In a robot's elbow, a gear unit above turns a column below, and this part joins them. Take the column's top face as z = 0. The column is 90 mm outside, 163 mm long and bored 70 mm, opened to 71 mm over the top 4 mm, with eight M4 threads on an 80 mm circle, the first 22.5° from +x. The gear's output is 70 mm across and faces down at z = 17, with sixteen M3 threads, 10 mm deep, on 62 mm, and a 46 × 1.5 mm O-ring that seals against this part; its fixed 90 mm ring begins at z = 29. Once the column is on, those M3 screws can only be driven from its open foot. The joint passes 56 N m at its peak, and a tool shaft 275 mm to its side can strike an end stop with 5.3 kN. Leads need 30 mm of free bore, and a fixed pointer at +x must show the joint's zero. 400 a year, indoors.

Everything here is round, so the collar is turned from 6061 tube, drilled on the mill and painted outside. Its seats stay bare, for the spigot has only 0.03 mm of play, and paint under the screwed faces would settle. The hard part is reaching sixteen small screws at the far end of a 163 mm column. A skirt hangs 14.5 mm down into the bore and brings their heads that much nearer. It makes them M3 × 40, which drop into their holes when the elbow stands foot up on the bench.

A 71 mm spigot centres the column, and a recess 3 mm deep takes the gear's output. Eight M4 screws go down into the column. Their heads lie 0.5 mm under the top face, which stays 9 mm clear of the fixed ring. Tightened to 2 N m, the M3 screws, of class 12.9, hold 16 × 3,300 × 0.15 × 0.031 = 245 N m against 56. A strike, if steady, would tilt the joint with 1,460 N m and open it, at 16 × 3,300 × 0.062 / 4 = 820 or less; that is to be tested. A groove 7 mm long marks zero for the pointer.

The model, in FreeCAD:

```python
"""Elbow collar."""

import math
import FreeCAD as App
import Part
from FreeCAD import Vector

CLEAR = {3: 3.4, 4: 4.5}
PILOT_PLAY = 0.03  # off every spigot
LEAD_IN = 0.5

J2_COVER_H = 6
J2_RING_H = 17
J2_OUT_D = 70
J2_OUT_Z = 35
J2_OUT_PCD = 62
J2_M = 3
OUTPUT_SCREWS = 16

# scribed zero lines
MARK_D = 1.5
MARK_DEEP = 0.4
MARK_LONG = 7

RING_SCREWS, RING_START = 8, 22.5  # M4 into the column, the first 22.5 degrees from +x

COLUMN_D = 90
COLUMN_NECK = 9
COLUMN_BORE = 70
COLUMN_SPIGOT = 71
COLUMN_SPIGOT_H = 2
COLUMN_SKIRT = 14.5
COLUMN_COLLAR = 20
COLUMN_HOLE = 40
COLUMN_PCD = 80
COLLAR_SINK = (7.5, 4.5)


def ring(d, n, start=0):
    """n points on a circle."""
    turns = [math.radians(start + 360 * k / n) for k in range(n)]
    return [(d / 2 * math.cos(a), d / 2 * math.sin(a)) for a in turns]


COLLAR_RECESS = J2_OUT_Z - J2_COVER_H - J2_RING_H - COLUMN_NECK


def holes(shape, points, d, z0, z1):
    return shape.cut([Part.makeCylinder(d / 2, z1 - z0, Vector(x, y, z0)) for x, y in points])


def chamfered(points):
    """An outline whose corners (r, z, c) are broken by c."""
    out = []
    for k, (r, z, *c) in enumerate(points):
        if not c:
            out.append((r, z))
            continue
        for other in (points[k - 1], points[(k + 1) % len(points)]):
            share = c[0] / math.hypot(other[0] - r, other[1] - z)
            out.append((r + share * (other[0] - r), z + share * (other[1] - z)))
    return out


def section(points):
    """The half section (r, z) of a round piece."""
    outline = [Vector(r, 0, z) for r, z in chamfered(points)]
    return Part.Face(Part.makePolygon(outline + outline[:1]))


def mark_centre(d):
    return d / 2 + MARK_D / 2 - MARK_DEEP


def collar_profile():
    spigot = (COLUMN_SPIGOT - PILOT_PLAY) / 2
    floor = COLUMN_COLLAR - COLLAR_RECESS
    skirt = COLUMN_BORE / 2 - 0.6
    return [
        (COLUMN_HOLE / 2, -COLUMN_SKIRT, LEAD_IN),
        (skirt, -COLUMN_SKIRT, LEAD_IN),
        (skirt, -COLUMN_SPIGOT_H),
        (spigot, -COLUMN_SPIGOT_H, LEAD_IN),
        (spigot, 0),
        (COLUMN_D / 2, 0, LEAD_IN),
        (COLUMN_D / 2, COLUMN_COLLAR, 0.3),
        (J2_OUT_D / 2, COLUMN_COLLAR, 0.3),
        (J2_OUT_D / 2, floor),
        (COLUMN_HOLE / 2, floor, LEAD_IN),
    ]


def make_elbow_collar():
    """Joins the J2 output to the column; its skirt brings the screws within a driver's reach of the column's foot."""
    top, screws = COLUMN_COLLAR, ring(COLUMN_PCD, RING_SCREWS, RING_START)
    turned = section(collar_profile()).revolve(Vector(0, 0, 0), Vector(0, 0, 1), 360)
    collar = Part.makeSolid(turned.Shells[0])
    collar = holes(collar, ring(J2_OUT_PCD, OUTPUT_SCREWS), CLEAR[J2_M], -COLUMN_SKIRT, top)
    collar = holes(collar, screws, CLEAR[4], 0, top)
    collar = holes(collar, screws, COLLAR_SINK[0], top - COLLAR_SINK[1], top)
    collar = holes(collar, [(mark_centre(COLUMN_D), 0)], MARK_D, top - MARK_LONG, top)
    return collar


result = make_elbow_collar()
Part.show(result)
```
